This blade is the gripping end of a grapple's wider jaw. Datum: the middle of its rear edge on the gripping face; x toward the tip, y across.

- Its rear part fits between jaw sides 991 mm apart at x = 0 and 1,004 mm at x = 100. The sides are 20 mm thick and end at x = 98.
- A cross plate stands on its back from x = 80 to 100.
- Back bars are welded behind the prongs from x = 100 to 408: one 200 mm wide at y = 0, two 100 mm wide at y = ±470. Their backs lie 116 mm behind the gripping face at x = 100 and 39 mm at the end.
- The other jaw's two prongs, 206 mm wide at y = ±295, pass through from x = 190 outward.
- Tips must reach x = 430.

Worst force at the tips, square to the blade, with one jaw blocked: 200 kN, perhaps on one prong. It scrapes stone daily. 60 a year.

Abrasion and a 200 kN tip load both point to 450 HB wear steel. I plasma cut it from 30 mm plate and weld it in with preheat.

The prongs are 206 and 106 mm wide, 3 mm more on each side than their back bars, which leaves a ledge for the weld. Between them the notches are 314 mm wide. The other jaw's prongs pass with 89 mm on the inner side and 19 mm on the outer.

Each notch ends at x = 103, just ahead of the cross plate, with corners of 60 mm radius to keep cracks from starting. Tip corners have a radius of 30 mm.

If one slim prong takes everything, blade and back bar together bear about 320 MPa, which this steel carries easily. The weld between them is the weaker spot. At x = 250 the bending puts about 620 kN into the blade, and it all passes through the two side welds from there to the bar's end, 316 mm in all. The 3 mm fillets that the ledge alone has room for would bear about 940 MPa and tear. So the back bars' sides must be bevelled 12 mm deep along the blade before welding, which brings the welds down to about 165 MPa.

The rear part tapers with the jaw sides, 0.15 mm clear for welding. At x = 100 the blade steps out to 1,046 mm and shields the ends of the side plates.

The part in FreeCAD (millimetres):

```python
"""Three-prong blade."""

import FreeCAD as App
import Part
from FreeCAD import Vector
from math import acos, atan2, cos, degrees, dist, radians, sin, tan

FIT = 0.15  # root gap between plates that are welded
NOSE_AT = (150, 98)
NOSE_R = 90
NOSE_FLAT = 10
INNER_HEADING = -41
INNER_LEGS = [(12, 420, 35), (12, 900, 36.5), (50, 0, 0)]
JAW_HALF = 458
FLARE = 4
JAW_SIDE_T = 20
BLADE_L = 430
BLADE_T = 30
ROOT_AT = 100
NOTCH_R = 60
TIP_R = 30
BROAD_PRONG, SLIM_PRONG, PRONG_LAND = 200, 100, 3
THREE_PRONG_Y = 470


def polar(radius, angle, about=(0, 0)):
    return about[0] + radius * cos(radians(angle)), about[1] + radius * sin(radians(angle))


def leg_end(start, heading, legs):
    for flat, radius, angle in legs:
        start = polar(radius, heading + 90 - angle, polar(radius, heading - 90, polar(flat, heading, start)))
        heading -= angle
    return start, heading


NOSE_START = polar(NOSE_FLAT, INNER_HEADING, polar(NOSE_R, INNER_HEADING - 90, NOSE_AT))
BLADE_START, BLADE_HEADING = leg_end(NOSE_START, INNER_HEADING, INNER_LEGS)
WIDE = 1


def inside_half(flare, z):
    """Half the room between a jaw's side plates."""
    return JAW_HALF - JAW_SIDE_T - flare * tan(radians(FLARE)) * z


def blade_half(flare, along, behind):
    return inside_half(flare, polar(behind, BLADE_HEADING + 90, polar(along, BLADE_HEADING, BLADE_START))[1]) - FIT


def belt(corners):
    """The face inside a belt laid anticlockwise round circles (x, y, r); r < 0 is hollow, r = 0 a corner."""
    runs = []
    for a, b in zip(corners, corners[1:] + corners[:1]):
        normal = degrees(atan2(b[1] - a[1], b[0] - a[0]) - acos((a[2] - b[2]) / dist(a[:2], b[:2])))
        runs.append((Vector(*polar(a[2], normal, a), 0), Vector(*polar(b[2], normal, b), 0), normal))
    edges = []
    for corner, before, after in zip(corners, runs[-1:] + runs, runs):
        if corner[2]:
            sweep = (after[2] - before[2]) % 360 - 360 * (corner[2] < 0)
            middle = Vector(*polar(corner[2], before[2] + sweep / 2, corner), 0)
            edges.append(Part.Arc(before[1], middle, after[0]).toShape())
        edges.append(Part.LineSegment(after[0], after[1]).toShape())
    return Part.Face(Part.Wire(edges))


def prong_tip(y, width):
    edge = width / 2 + PRONG_LAND - TIP_R
    return [(BLADE_L - TIP_R, y - edge, TIP_R), (BLADE_L - TIP_R, y + edge, TIP_R)]


def notch_corner(y):
    return ROOT_AT + NOTCH_R + PRONG_LAND, y, -NOTCH_R


def blade(flare, half, outer):
    """half: the prongs and notches from the middle outward."""
    heel = [(ROOT_AT + FIT, outer, 0), *((along, min(blade_half(flare, along, h) for h in (0, BLADE_T)), 0) for along in (ROOT_AT + FIT, 0))]
    profile = belt([*((x, -y, r) for x, y, r in reversed(half + heel)), *half, *heel])
    return profile.extrude(Vector(0, 0, BLADE_T))


edge = SLIM_PRONG / 2 + PRONG_LAND
middle = [prong_tip(0, BROAD_PRONG)[1], notch_corner(BROAD_PRONG / 2 + PRONG_LAND + NOTCH_R)]

result = blade(WIDE, [*middle, notch_corner(THREE_PRONG_Y - edge - NOTCH_R), *prong_tip(THREE_PRONG_Y, SLIM_PRONG)], THREE_PRONG_Y + edge)
Part.show(result)
```
